Each push button of an outdoor hoist control needs a flexible seal between its fixed body and its moving cap.

Datum: the button's axis, z 0 on the legend plate, z outward, button at rest.
- Body: shelf at z 3 out to radius 14.2 mm; neck radius 12.7; above it a bead of radius 13.3 with its underside at z 4; rim top at z 4.8. Inside, the rim's mouth has radius 11.4 at z 3.5.
- Cap: radius 9.5, underside at z 8.5, lower edge rounded by 0.8, with a central stud of radius 2.
- Pusher under the cap: top at z 7.7, with a pocket of radius 3.2 round the stud down to z 6.2.
- Cap and pusher move 5 mm inward, 2 million times.
- The seal may add at most 15 N to the push.
- IP65, -25 to +40 °C, sun and greasy gloves.
- 180,000 a year.

Chloroprene rubber stands weather and grease and stays flexible in the cold. The boot is pressed in a mould and stripped off its core, which its stretch allows.

The wall is 0.8 mm. At full stroke the cap's edge is only 1.9 mm from the rim's mouth, and the rubber has to roll between them. It also fills the 0.8 mm between cap and pusher. A 3.2 mm rounded shoulder starts the roll, and the ring between cap and skirt is left free to fold.

At the body, the lip is 1.3 mm high in a 1 mm space under the bead, and its bore is 0.3 mm smaller in radius than the neck. It seals on both faces and stays on by its own stretch.

In the middle, a short hub sits in the pusher's pocket. Its bore has radius 1.7 mm on the 2 mm stud, so water cannot follow the stud inward. Push force and life need a test.

The model, in build123d:

```python
"""Boot. Free from hub to skirt, it rolls into a fold of about 2 mm radius that stays clear of the body's rim."""

from build123d import *

BEZEL_H = 3
BOOT_R = 14.2
BOOT_TOP = 8.5
BOOT_EDGE = 3.2
BOOT_T = 0.8
BOOT_SQUEEZE = 0.3
BOOT_HUB = 3.2
RIM_R = 12.7
BEAD_UNDER = 4
STUD_R = 2
STUD_ROOT = 6.2
PUSHER_TOP = BOOT_TOP - BOOT_T

inside, lip, knee = BOOT_R - BOOT_T, BEAD_UNDER + BOOT_SQUEEZE, BOOT_TOP - BOOT_EDGE
neck, bore, hub_end = RIM_R - BOOT_SQUEEZE, STUD_R - BOOT_SQUEEZE, STUD_ROOT + 0.5
with BuildPart() as boot:
    with BuildSketch(Plane.XZ):
        with BuildLine():
            skirt = Polyline((inside, knee), (inside, lip), (neck, lip), (neck, BEZEL_H), (BOOT_R, BEZEL_H), (BOOT_R, knee))
            top = Polyline((BOOT_R - BOOT_EDGE, BOOT_TOP), (bore + 1, BOOT_TOP), (bore, PUSHER_TOP), (bore, hub_end),
                           (BOOT_HUB, hub_end), (BOOT_HUB, PUSHER_TOP), (inside - PUSHER_TOP + knee, PUSHER_TOP))
            RadiusArc(skirt @ 1, top @ 0, -BOOT_EDGE)
            RadiusArc(top @ 1, skirt @ 0, PUSHER_TOP - knee)
        make_face()
    revolve()

result = boot.part
```
